This piece is the middle of a 60 mm square servo motor's body and holds the stator; lengths run from its front end. The stator, a steel pack 55.1 js6 across and 48 mm long, enters from the rear and must stop with its front face at 15 mm. It must not turn at 3.8 N m, even at 110 °C. A flange with a 53.96 js7 spigot closes the front, and a shield with a 55.96 js7 spigot closes the rear at 70.5 mm. Both spigots are 3.5 mm long with O-rings. A 32 mm wide gasket covers one side's last 3.5 mm. Four M3 tie screws pass through at x 16.3, y 26 mm from the axis and every 90° from there. In each corner an M5 screw head, 8.5 mm across and centred 24.75 mm from the axis both ways, must slide past. We need 20,000 a year.

The section is constant, so I extrude it in 6063-T6, with the corner recesses and four 3.6 mm screw channels in the profile. Only the ends and bores are machined.

The bores widen toward the rear: 54, 55 and 56 mm. The stator passes the rear register freely and stops on a 0.5 mm step at 15 mm. The 55 JS7 seat is 0.075 to 0.125 mm tight. At 110 °C aluminium outgrows steel by 11e-6 x 55 x 90 = 0.054 mm, leaving 0.02 mm. On the 2.5 mm wall that still presses with about 2.4 MPa, and 3.8 N m needs only 0.11 MPa at a friction of 0.15.

More interference isn't open to me. The tightest cold fit can already stretch the wall to 70,000 x 0.125 / 55 = 160 MPa, close to the alloy's yield.

The recesses clear each M5 head by 0.2 mm. The thinnest web, 0.9 mm, lies between a screw channel and the rear register, and the lead-in chamfer thins it to 0.5 mm at the mouth.

The model, in CadQuery:

```python
"""Housing."""

import math
import cadquery as cq

FRAME = 60
HALF = FRAME / 2
FLANGE_L = 10.5
HOUSING_L = 70.5
HOUSING_Z = FLANGE_L
LOBE, RECESS, STEP_AT = 19.3, 20.3, 25  # the two-step corner recesses clear the heads of M5 mounting screws
LOBE_R, RECESS_R, STEP_R = 2, 3, 1.2
STOCK = 0.5
LEAD_IN = 0.4
TIE_AT = (16.3, 26)
CHANNEL_D = 3.6
SPIGOT_D = 54
SPIGOT_L = 3.5
WIDE_SPIGOT_D = 56
STACK_Z = 25.5
STATOR_SEAT_D = 55


def around(points):
    """The points, repeated at each quarter turn about the origin."""
    quarters = [list(points)]
    for _ in range(3):
        quarters.append([(-y, x) for x, y in quarters[-1]])
    return [p for quarter in quarters for p in quarter]


def upright_between(inner, outer):
    """Picks edges by their distance from the z axis."""
    return lambda e: inner < math.hypot(e.Center().x, e.Center().y) < outer


def body():
    """The square body with its four stepped corner recesses."""
    step = RECESS - LOBE
    flank = [(HALF, LOBE), (STEP_AT + step / 2, LOBE), (STEP_AT - step / 2, RECESS)]
    corner = [*flank, (RECESS, RECESS), *[(y, x) for x, y in reversed(flank)]]
    return (
        cq.Workplane("XY")
        .polyline(around(corner)).close()
        .extrude(HOUSING_L)
        .edges("|Z").filter(upright_between(33, 40)).fillet(LOBE_R)
        .edges("|Z").filter(upright_between(30, 33)).fillet(STEP_R)
        .edges("|Z").filter(upright_between(0, 30)).fillet(RECESS_R)
    )


TIES = around([TIE_AT])
HOUSING_BORE = [(WIDE_SPIGOT_D / 2 + LEAD_IN, HOUSING_L), (WIDE_SPIGOT_D / 2, HOUSING_L - 2 * LEAD_IN), (WIDE_SPIGOT_D / 2, HOUSING_L - SPIGOT_L - STOCK),
                (STATOR_SEAT_D / 2, HOUSING_L - SPIGOT_L - STOCK - 1), (STATOR_SEAT_D / 2, STACK_Z - HOUSING_Z),
                (SPIGOT_D / 2, STACK_Z - HOUSING_Z), (SPIGOT_D / 2, 2 * LEAD_IN), (SPIGOT_D / 2 + LEAD_IN, 0)]

channels = cq.Workplane("XY").pushPoints(TIES).circle(CHANNEL_D / 2).extrude(HOUSING_L)
bore = (
    cq.Workplane("XZ")
    .polyline([(0, HOUSING_L), *HOUSING_BORE, (0, 0)]).close()
    .revolve(360, (0, 0, 0), (0, 1, 0))
)

result = body().cut(channels).cut(bore)  # the stator stops on the step
```
